Four equal arms tie a toy quadcopter's motor pods to its deck. x runs outward from the craft's middle and z up from the ground, in mm.

- Deck: top z 31, ends at x 43; 1.4 mm screws from below at x 33.6 and 39.8, tips at z 34. A key 8 wide and 1.2 high stands at x 26.5 to 27.7.
- Canopy opening at x 33: 10.9 wide, narrowing above z 34 to 5.8 at its top, z 37.1.
- Pod: a channel 5.5 wide with a 3.4 trough, floor z 18.4; screws at x 95.6 and 99.8, tips at z 21.8. Two spurs, 5.8 wide overall, rise to z 29 from x 101.6. The motor sleeve has radius 6 about x 109.5.
- Propeller blades sweep above z 43.
- A 3 mm lamp at x 52, z 29 faces outward; its lens closes the underside from x 43 to 60.
- Two 0.8 motor leads and two lamp leads run out of sight.
- Load: 20 N upward at x 109.5.
- 400,000 a year.

The arm is a cantilever that must also hide four wires, so it is an upturned trough. It is open below for the mould's core and for laying in the leads. Its crown falls from about z 37 at the root to z 23 at the tip, down to the pod's low seat and well clear of the blades.

Skirts 1.1 mm thick carry the bending. A slot 35.6 mm long opens the roof, and beside it the skirts take an estimated 80 MPa at 20 N. That calls for glass-filled nylon. The slot's corner comes to about 113 MPa, just over what the damp material bears, and has to be tested.

Bosses of 3.2 mm take the screws; a web joins the two at the pod. Four pegs on each side leave 0.7 mm to the skirt, which pinches a 0.8 mm lead. The roof stops short of the root, where the leads climb out. A cross wall holds the lamp.

The model, in CadQuery:

```python
"""Arm."""

import math
import cadquery as cq

SPAN = 320
PROP_R = 72
PITCH = SPAN - 2 * PROP_R  # between neighbouring shafts
REACH = PITCH / math.sqrt(2)  # from the middle to a shaft
THIN = 0.9
FIT = 0.2  # between mouldings that must pass each other
SCREW_D = 1.4
LONG_SCREW = 5
PILOT_D = 1.1
BOSS_D = 3.2
PILOT_DEPTH, TIP_ROOM = 3.6, 0.6
MODULE = 0.4
GEAR_TEETH = 65
PINION_TEETH = 10
MOTOR_X = -MODULE * (GEAR_TEETH + PINION_TEETH) / 2
TRAY_NOSE_R = 6.2
LUG_HALF = 2.75
LUG_Z = 16.8
LUG_TOP = 18.4
LUG_SCREWS = (-24.7, -28.9)
SPUR_X = -22.9
RIM = 31  # top of the deck: arms and canopy stand on it
ARM_HALF, ARM_CROWN, ARM_FLANK, ARM_WALL = 5.4, 2.7, 3, 1.1
ARM_ROOT, STUB_END, ARM_END = 26, 43, 105.5
ARM_UNDER = [(STUB_END, RIM), (46, 30), (52, 28.4), (62, 26.4), (72, 24.2), (83, 22.0), (94, 19.8), (110, 16.7)]  # beside the slot the skirts carry a 20 N landing at 80 MPa
ARM_TOP = [(20, 37.2), (38, 36.7), (48, 35.5), (58, 33.7), (68, 31.1), (78, 28.5), (88, 26.0), (98, 23.6), (110, 21.1)]
ARM_SLOT = [(58, 0.8), (69, 2.6), (88, 2.6), (93.6, 1.5)]  # station, half width
FLANK_GROOVES, GROOVE_Y, FLANK_GROOVE_DEPTH = [(84, 85.5), (89, 94), (96, 100)], (3.3, 4.4), 0.25
ARM_SCREWS = (33.6, 39.8)
ROOF_START = 30.8
CLIP_STATIONS, LEAD_Y, LEAD_DROP = (36.7, 63, 75, 87), 3.8, 4  # the motor leads lie this far out and under the crown
PEG_L, PEG_Y, LEAD_PINCH = 2, ARM_SLOT[1][1], 0.05
LAMP_X = 52
LAMP_Z = 29
LAMP_D = 3
MOTOR_WIRE = 0.8


def post(x, y, z0, z1, d0, d1=None):
    """An upright round feature, d0 across at z0 and d1 at z1."""
    if d1 is None:
        return cq.Workplane("XY", origin=(x, y, z0)).circle(d0 / 2).extrude(z1 - z0)
    return cq.Workplane(obj=cq.Solid.makeCone(d0 / 2, d1 / 2, z1 - z0, cq.Vector(x, y, z0)))


def slab(x0, x1, y0, y1, z0, z1, draft=0):
    """A block of that plan at z0, which runs up or down to z1 and narrows by its draft."""
    plan = cq.Plane(((x0 + x1) / 2, (y0 + y1) / 2, z0), (1, 0, 0), (0, 0, z1 - z0))
    return cq.Workplane(plan).rect(abs(x1 - x0), abs(y1 - y0)).extrude(abs(z1 - z0), taper=draft)


def across(points, half, plane="XZ", origin=(0, 0, 0)):
    """A side profile, drawn out to both sides of its plane."""
    return cq.Workplane(plane, origin=origin).polyline(points).close().extrude(half, both=True)


def pilot(x, y, mouth, depth):
    """The hole for a thread-forming screw, with its lead-in."""
    return post(x, y, mouth, mouth + depth, PILOT_D).union(post(x, y, mouth, mouth + 0.25, SCREW_D + 0.1, PILOT_D))


def smooth(rows, count):
    """Rows at even steps along a curve that passes through the given rows and never overshoots them."""
    steps = [math.hypot(b[0] - a[0], max(abs(v - u) for u, v in zip(a[1:], b[1:]))) for a, b in zip(rows, rows[1:])]
    rates = [[(v - u) / h for u, v in zip(a, b)] for a, b, h in zip(rows, rows[1:], steps)]
    slopes = [rates[0], *([2 * p * q / (p + q) if p * q > 0 else 0 for p, q in zip(a, b)] for a, b in zip(rates, rates[1:])), rates[-1]]
    starts = [sum(steps[:i]) for i in range(len(steps) + 1)]
    for i in range(count):
        s = starts[-1] * i / (count - 1)
        k = min(sum(start <= s for start in starts), len(steps)) - 1
        t, h = (s - starts[k]) / steps[k], steps[k]
        ends = zip(rows[k], rows[k + 1], slopes[k], slopes[k + 1])
        yield [(1 + 2 * t) * (1 - t) ** 2 * a + t * (1 - t) ** 2 * h * p + t * t * (3 - 2 * t) * b + t * t * (t - 1) * h * q for a, b, p, q in ends]


def level(rows, x):
    """The height of a side line at station x."""
    fine = list(smooth(rows, 200))
    k = min(max(sum(row[0] <= x for row in fine), 1), len(fine) - 1)
    (x0, z0), (x1, z1) = fine[k - 1], fine[k]
    return z0 + (z1 - z0) * (max(x, rows[0][0]) - x0) / (x1 - x0)


def arm_section(x, inset=0.0):
    """A roof: thin flat crown, sloping flanks and upright skirts, drawn long to be trimmed by the arm's underside."""
    top = level(ARM_TOP, x)
    right = [(ARM_HALF + 0.2 - inset, top - 10), (ARM_HALF - 0.2 - inset, top - ARM_FLANK - 0.38 * inset), (ARM_CROWN - 0.6 * inset, top - 0.84 * inset)]
    points = [(x, y, z) for y, z in right] + [(x, -y, z) for y, z in right[::-1]]
    return cq.Wire.makePolygon([cq.Vector(*p) for p in points], close=True)


def arm_body(inset=0.0):
    stations = range(ARM_TOP[0][0], ARM_TOP[-1][0] + 1, 10)
    return cq.Workplane(obj=cq.Solid.makeLoft([arm_section(x, inset) for x in stations]))


def under_arm():
    """All that lies below the arm's drooping lower edge."""
    return (
        cq.Workplane("XZ")
        .spline(ARM_UNDER, tangents=[(1, -0.1), (1, -0.19)])
        .lineTo(150, ARM_UNDER[-1][1])
        .lineTo(150, -20)
        .lineTo(-10, -20)
        .lineTo(-10, RIM)
        .close()
        .extrude(40, both=True)
    )


def arm_root_relief():
    """The roof stops short of the root, where the leads climb out."""
    return across([(0, 0), (ARM_ROOT, 0), (ARM_ROOT, RIM + 2), (ROOF_START - 1, RIM + 2.6), (ROOF_START, 40), (0, 40)], 10)


def lead_clip(x, side):
    """A peg beside the skirt: the motor lead is pressed up between them, and its insulation is pinched by an eighth."""
    top, face = level(ARM_TOP, x), LEAD_Y - MOTOR_WIRE / 2 + LEAD_PINCH
    lead_z = top - LEAD_DROP
    profile = [(PEG_Y, top - 0.7), (face, top - 1.4), (face, lead_z - 0.5), (face - 0.3, lead_z - 0.95), (PEG_Y + 0.04, lead_z - 0.95)]
    return across([(side * y, z) for y, z in profile], PEG_L / 2, "YZ", (x, 0, 0))


motor_x, pod_screws = REACH + MOTOR_X, [REACH + x for x in LUG_SCREWS]

arm = arm_body().cut(arm_body(ARM_WALL)).cut(under_arm()).cut(arm_root_relief())

groove_floor = arm_body(FLANK_GROOVE_DEPTH)
for x0, x1 in FLANK_GROOVES:
    for side in (-1, 1):
        groove = slab(x0, x1, *(side * y for y in GROOVE_Y), level(ARM_TOP, x1) - ARM_FLANK - 1, RIM)
        arm = arm.cut(groove.cut(groove_floor))

outline = [(x, -y) for x, y in ARM_SLOT] + ARM_SLOT[::-1]
slot = cq.Sketch().polygon(outline + outline[:1]).vertices().fillet(0.6)
arm = arm.cut(cq.Workplane("XY").placeSketch(slot).extrude(50))

# the tip is hollowed to clear the pod's sleeve, and takes its spurs
arm = (
    arm.cut(post(motor_x, 0, 0, 40, 2 * TRAY_NOSE_R))
    .cut(slab(ARM_END, ARM_END + 10, -10, 10, 0, 40))
    .cut(slab(REACH + SPUR_X - FIT, motor_x, -LUG_HALF - FIT, LUG_HALF + FIT, 0, 40))
)

# screw bosses and the lamp's seat
arm = arm.union(slab(*pod_screws, -0.55, 0.55, level(ARM_TOP, pod_screws[0]) - 0.1, LUG_TOP + 0.5, draft=0.6))
for stations, seat, depth in ((ARM_SCREWS, RIM, PILOT_DEPTH), (pod_screws, LUG_TOP, LONG_SCREW + LUG_Z - LUG_TOP + TIP_ROOM)):
    for x in stations:
        arm = arm.union(post(x, 0, seat, level(ARM_TOP, x) - 0.5, BOSS_D - 0.15, BOSS_D)).cut(pilot(x, 0, seat, depth))
rib = [(ARM_SCREWS[1] + 1, RIM), (STUB_END + 2, RIM), *((x, level(ARM_TOP, x) - 0.6) for x in (LAMP_X, STUB_END + 2, ARM_SCREWS[1] + 1))]
arm = arm.union(across(rib, THIN / 2))  # rib over the stub's end
arm = arm.union(slab(LAMP_X + 1, LAMP_X + 2.5, -2.6, 2.6, level(ARM_TOP, LAMP_X + 2) - 0.7, LAMP_Z - 1.2, draft=0.6))
arm = arm.cut(
    cq.Workplane("YZ", origin=(LAMP_X, 0, LAMP_Z - 2))
    .slot2D(4 + LAMP_D + 0.05, LAMP_D + 0.05, 90)
    .extrude(3)
)
for x in CLIP_STATIONS:
    for side in (-1, 1):
        arm = arm.union(lead_clip(x, side))

result = arm
```
